The hollow forearm of a welding robot joins a turning output shaft to the fork that carries the wrist. Datum: the shaft's end face; forward is positive.

- Shaft: Ø68 rim, six M5 threads on Ø50, the first at the left; a 4 mm dowel at radius 21, 15° above left; Ø30 cable bore.
- A fixed Ø124 ring ends at −4 mm. Don't touch it.
- A 3.175 mm gauge blade drops into that seam at the top, 5 mm into this piece, down to radius 58.
- Fork: flat face at 175 mm with a Ø76 recess, 5 mm deep. Its M5 screws come from the front on Ø90, three at the top and three at the bottom, 20° apart; a 4 mm dowel at the left of the same circle.
- Two cables with Ø12 connectors pass through.
- Bending 412 N m, twist 56 N m at most; every gram loads the shoulder.
- Spatter and dust. 300 a year.

Light, hollow and tapered, at 300 a year: a cored sand casting in A356-T6. Only its ends and the web inside its root are turned and drilled; cone and neck stay as cast.

It runs from Ø120 beside the fixed ring, with 1 mm between them, down to an Ø82 neck with a Ø68 bore. The neck's modulus is 28 500 mm³, so 412 N m gives 14 N/mm² against 165 at yield. The 7 mm wall is there for stiffness and casting.

The core flares with the cone, from Ø68 at the neck to Ø99 at the web, which leaves 7 mm all along and a part of 1.5 kg. With a straight Ø68 bore the cone's wall would grow to 23 mm at the web: about 0.4 kg more, and a thick spot that is prone to shrinkage. The core is of sand, so it breaks out through the narrower neck. The 20 mm web is still the thickest place, so the riser stands at the root.

A 20 mm web closes the root and lies on the shaft's end, and a short Ø68 seat centres it. The six M5 screws go in through the open bore before the fork is fitted. The web's hole starts at Ø30 and widens to Ø39 for the cables.

At the front a Ø100 flange, 10 mm thick, has the six M5 threads and the dowel hole. A pilot 4 mm long enters the fork's recess without touching its floor.

CAD program (CadQuery, mm):

```python
"""Forearm tube. The brief's datum, the shaft's end face, lies at x = 220; x points forward, y left and z up."""

import math
import cadquery as cq

PLAY = 0.04   # between a pilot and its bore, on the diameter
LEAD = 0.5    # lead-in chamfer
BREAK = 0.5   # chamfer on a cut edge that a hand meets
NOTCH_W = 3.175
NOTCH_L = 12
CLEAR = {3: 3.4, 4: 4.5, 5: 5.5, 6: 6.6, 8: 9, 10: 11, 12: 13.5, 16: 18}


def on_x(x):
    return cq.Workplane("YZ", origin=(x, 0, 0))


def polar(r, angle):
    return r * math.cos(math.radians(angle)), r * math.sin(math.radians(angle))


NOSE_RING_X = 216
SEAL_4 = (68, 90, 7)
SHAFT_END_X = 220
SHAFT_WAY = 30
TUBE_SCREWS, TUBE_DOWEL = (50, 6), (21, 15)  # the bolt circle and its count; the dowel's radius and angle
TUBE_X, TUBE_ROOT_R, TUBE_R, TUBE_WAY_R, TUBE_CONE_X, TUBE_WEB_X = NOSE_RING_X + 1, 60, 41, 34, 318, 240
TUBE_MOUTH, TUBE_SEAT_R = (19.5, 5), 33  # where the cables leave the web, and the seat of the screw heads
TUBE_FLARE = (49.5, 6)  # the cast bore's radius at the web, and its fillet there
FORK_X, JOINT_R, JOINT_T, JOINT_PILOT, JOINT_SPIGOT = 395, 50, 10, 76, 4
JOINT_SCREWS = [polar(45, side + a) for side in (-90, 90) for a in (-20, 0, 20)]
JOINT_DOWEL = [(45, 0)]


def ream_drill(d):
    return round(d - (0.2 if d <= 13 else 0.5), 1)


def reamed_hole(d, depth, at):
    """A blind reamed hole along +x, with the drill's deeper core and point."""
    r, core, deep = d / 2, ream_drill(d) / 2, depth + 1.5
    return (
        cq.Workplane("XY", origin=at)
        .polyline([(0, 0), (0, r), (depth, r), (depth, core), (deep, core), (deep + 0.6 * core, 0)])
        .close()
        .revolve(360, (0, 0, 0), (1, 0, 0))
    )


def tube_profile():
    """Corners (radius, x) of the outside and the inside."""
    pilot, seat, end = (JOINT_PILOT - PLAY) / 2, (SEAL_4[0] + PLAY) / 2, FORK_X + JOINT_SPIGOT
    cone = [(TUBE_R + 6, TUBE_CONE_X - 28), (TUBE_R + 2.5, TUBE_CONE_X - 10), (TUBE_R + 0.6, TUBE_CONE_X + 8), (TUBE_R, TUBE_CONE_X + 26)]
    flare = [(r - TUBE_R + TUBE_WAY_R, x) for r, x in cone[::-1]]  # keeps the neck's wall under the cone
    outside = [(TUBE_ROOT_R - 1, TUBE_X), (TUBE_ROOT_R, TUBE_X + 1), (TUBE_ROOT_R, TUBE_X + 8), *cone,
               (TUBE_R, FORK_X - JOINT_T), (JOINT_R - BREAK, FORK_X - JOINT_T), (JOINT_R, FORK_X - JOINT_T + BREAK), (JOINT_R, FORK_X - BREAK), (JOINT_R - BREAK, FORK_X),
               (pilot, FORK_X), (pilot, end - LEAD), (pilot - LEAD, end)]
    inside = [(TUBE_WAY_R, end), *flare, (TUBE_FLARE[0], TUBE_WEB_X + 2), (TUBE_SEAT_R, TUBE_WEB_X + 2), (TUBE_SEAT_R, TUBE_WEB_X), (TUBE_MOUTH[0], TUBE_WEB_X),
              (TUBE_MOUTH[0], TUBE_WEB_X - TUBE_MOUTH[1]), (SHAFT_WAY / 2, TUBE_WEB_X - TUBE_MOUTH[1]), (SHAFT_WAY / 2, SHAFT_END_X), (seat, SHAFT_END_X), (seat, TUBE_X + LEAD), (seat + LEAD, TUBE_X)]
    return outside + inside


tube = (
    cq.Workplane("XY")
    .polyline([(x, r) for r, x in tube_profile()])
    .close()
    .revolve(360, (0, 0, 0), (1, 0, 0))
    .edges("%CIRCLE")
    .filter(lambda e: abs(e.Center().x - TUBE_WEB_X - 2) < 0.01 and abs(e.radius() - TUBE_FLARE[0]) < 0.01)
    .fillet(TUBE_FLARE[1])
)

root_screws = (
    on_x(SHAFT_END_X)
    .polarArray(TUBE_SCREWS[0] / 2, 0, 360, TUBE_SCREWS[1])
    .circle(CLEAR[5] / 2)
    .extrude(TUBE_WEB_X - SHAFT_END_X)
)
root_dowel = reamed_hole(4, 6.5, (SHAFT_END_X, *polar(*TUBE_DOWEL)))
# a zero mark in the rim: a slot from 2 mm inside it outward
zero = on_x(TUBE_X).center(0, TUBE_ROOT_R - 2 + NOTCH_L / 2).slot2D(NOTCH_L, NOTCH_W, 90).extrude(5)
fork_screws = on_x(FORK_X).pushPoints(JOINT_SCREWS).circle(5 / 2).extrude(-JOINT_T)
dowel = on_x(FORK_X).pushPoints(JOINT_DOWEL).circle(4 / 2).extrude(-JOINT_T)

result = tube.cut(root_screws).cut(root_dowel).cut(zero).cut(fork_screws).cut(dowel)
```
